Four driven wheels carry a 12.5 kg inspection crawler through round sewers, and each needs a tyre.

- Hub: a plain aluminium rim, 90 mm in diameter and 28 mm wide. Its inner edge runs 60 mm from the vehicle's centre plane.
- Track: concrete, clay and plastic pipes of 300 to 750 mm bore, wet and often greasy, with steps at the joints.
- Speed: at least 20 m/min at 54 rpm.
- Load: 61 N when two diagonal wheels carry everything, and up to 6 N m of drive torque. The crawler steers by skidding.
- Sewage with oil and fat.
- 1,600 a year.

The pipe's wall meets this tyre at a slope, about 10° in a 750 mm pipe and 29° in a 300 mm one. A flat tread would ride on its outer edge. So the tread has a level part and a slope of 36° that falls by 13 mm to the outer edge. Their lines meet 10 mm from the inner edge. A radius of 15.4 mm rounds that corner, and both pipes touch on the round.

The outside diameter of 135 mm gives 22.9 m/min at 54 rpm. NBR stands oil and fat, and 1,600 a year pay for a mould. Across the tread run 26 grooves, 3.5 mm wide and 4.5 mm deep on the level part, which leave lugs about 13 mm long to catch a joint's edge and let slime out. Under the grooves 18 mm of rubber remain there. The bond to the rim covers 7,900 mm², so 6 N m shears it by only 0.02 MPa.

The model, in FreeCAD:

```python
"""Large tyre. z is the wheel's axis and points away from the vehicle; z = 0 is halfway across the tyre, 74 mm from the vehicle's centre plane."""

import math
import FreeCAD as App
import Part
from FreeCAD import Vector

WHEEL_R = 67.5
TYRE_W = 28
RIM_R = 45
LUGS = 26
LUG_GAP = 3.5
LUG_H = 4.5


def outline(*corners):
    """A face in the xz plane through corners (x, z), or (x, z, radius) where one is rounded."""
    points = [Vector(c[0], 0, c[1]) for c in corners]
    bends = []
    for a, b, c, corner in zip(points[-1:] + points[:-1], points, points[1:] + points[:1], corners):
        if len(corner) > 2:
            radius = corner[2]
            u, v = (a - b).normalize(), (c - b).normalize()
            half = u.getAngle(v) / 2
            length = radius / math.tan(half)
            middle = b + (u + v).normalize() * (radius / math.sin(half) - radius)
            bends.append((b + u * length, middle, b + v * length))
        else:
            bends.append((b,))
    edges = []
    for bend, following in zip(bends, bends[1:] + bends[:1]):
        if len(bend) > 1:
            edges.append(Part.Arc(*bend).toShape())
        edges.append(Part.LineSegment(bend[-1], following[0]).toShape())
    return Part.Face(Part.Wire(edges))


rim = RIM_R
radius = WHEEL_R
width = TYRE_W
taper = 13
lugs = LUGS
gap = LUG_GAP
depth = LUG_H

start, end, crown = -width / 2, width / 2, -0.14 * width
profile = outline((rim, start), (radius, start, 0.08 * width), (radius, crown, 0.55 * width), (radius - taper, end, 0.12 * width), (rim, end))
tyre = profile.revolve(Vector(0, 0, 0), Vector(0, 0, 1), 360)

floor = outline((radius - depth, start - 1), (radius + 1, start - 1), (radius + 1, end + 1), (radius - taper - depth * 0.6, end + 1), (radius - depth, crown, 0.45 * width))
groove = floor.translated(Vector(0, -gap / 2, 0)).extrude(Vector(0, gap, 0))
grooves = [groove.rotated(Vector(0, 0, 0), Vector(0, 0, 1), 360 * k / lugs) for k in range(lugs)]

result = tyre.cut(grooves)
Part.show(result)
```
